Two front arms of a quadcopter lie side by side on a floor plate. This piece covers both roots and clamps them down. Sizes in mm from the middle of the board stack, nose towards -y.

- Inner M3 bolts pass up at (±14.5, -27.5), each into a standoff 5.6 across that stands on this plate.
- Outer M3 bolts come up at (±23.10, -36.57). Each ends in a nut with a hexagon head 5.5 across flats and a knurled shank 4.3 across and 1.8 long. The nut must stay put when the bolt is out, and its shank must not touch the arm.
- Each arm lifts with 95 N at the outer bolt and bears down with 80 N at the inner one; the floor plate shares this.
- The boards' front edge is at y = -18.
- Loose wires may touch it, so it must insulate.
- Quantity: 1,000 a year.

The nut sets the thickness. Its shank is 1.8 mm long, so a 2 mm plate keeps it 0.2 mm off the arm while giving the knurl nearly the full depth to bite.

I rout the plate from phenolic laminate, which insulates and needs no tooling for its outline. The nut holes are 4.2 mm, 0.1 under the knurl, and their edges stay square: a countersink would take away part of the narrow ring on which the nut's head bears. The standoff bolts get 3.1 mm holes, a close fit that helps to keep the arms in line.

One plate spans both arms, so each root is also tied to its neighbour. An ear 9.8 mm wide reaches 5.2 mm past each outer bolt and supports the arm where it bends most. The rear edge ends near y = -22, about 4 mm ahead of the boards.

The part in CadQuery (millimetres):

```python
"""Front clamp plate."""

import math
import cadquery as cq

CLAMP_T = 2
FRONT_POST = (14.5, -27.5)
FRONT_HEADING = -46.5
FRONT_PITCH = 12.5
BOLT_HOLE = 3.1  # close on M3, so that an arm can't swing
EAR_W, EAR_END, EAR_R = 9.8, 5.2, 3.8  # round each outer bolt
FRONT_CLAMP_NOSE = [(8.8, -33, 2)]
FRONT_CLAMP_TAIL = [(15.2, -22.9, 10), (0, -21.9, 80)]
PRESS_HOLE = 4.2  # square-edged, so that the nut's whole head bears; the lead-in is on the nut


def along(post, heading, ahead, aside=0):
    """The point so far along an arm from its post, and so far to its left."""
    c, s = math.cos(math.radians(heading)), math.sin(math.radians(heading))
    return post[0] + ahead * c - aside * s, post[1] + ahead * s + aside * c


def pair(*points):
    """Each point, and its twin on the left side."""
    return [(side * x, y) for x, y in points for side in (1, -1)]


def ear(post, heading, pitch):
    return [(*along(post, heading, pitch + EAR_END, side * EAR_W / 2), EAR_R) for side in (-1, 1)]


FRONT_BOLT = along(FRONT_POST, FRONT_HEADING, FRONT_PITCH)
FRONT_EAR = ear(FRONT_POST, FRONT_HEADING, FRONT_PITCH)


def rounded(corners, thickness):
    """A plate through corners (x, y, radius), anticlockwise."""
    plate = cq.Workplane("XY").polyline([c[:2] for c in corners]).close().extrude(thickness)
    for x, y, r in corners:
        plate = plate.edges(cq.selectors.NearestToPointSelector((x, y, thickness / 2))).fillet(r)
    return plate


def symmetric(half, thickness):
    """The same, from the corners of the right half."""
    return rounded(half + [(-x, y, r) for x, y, r in reversed(half) if x], thickness)


result = (
    symmetric(FRONT_CLAMP_NOSE + FRONT_EAR + FRONT_CLAMP_TAIL, CLAMP_T)
    .faces(">Z")
    .workplane(origin=(0, 0, CLAMP_T))
    .pushPoints(pair(FRONT_POST))
    .hole(BOLT_HOLE)
    .pushPoints(pair(FRONT_BOLT))
    .hole(PRESS_HOLE)
)
```
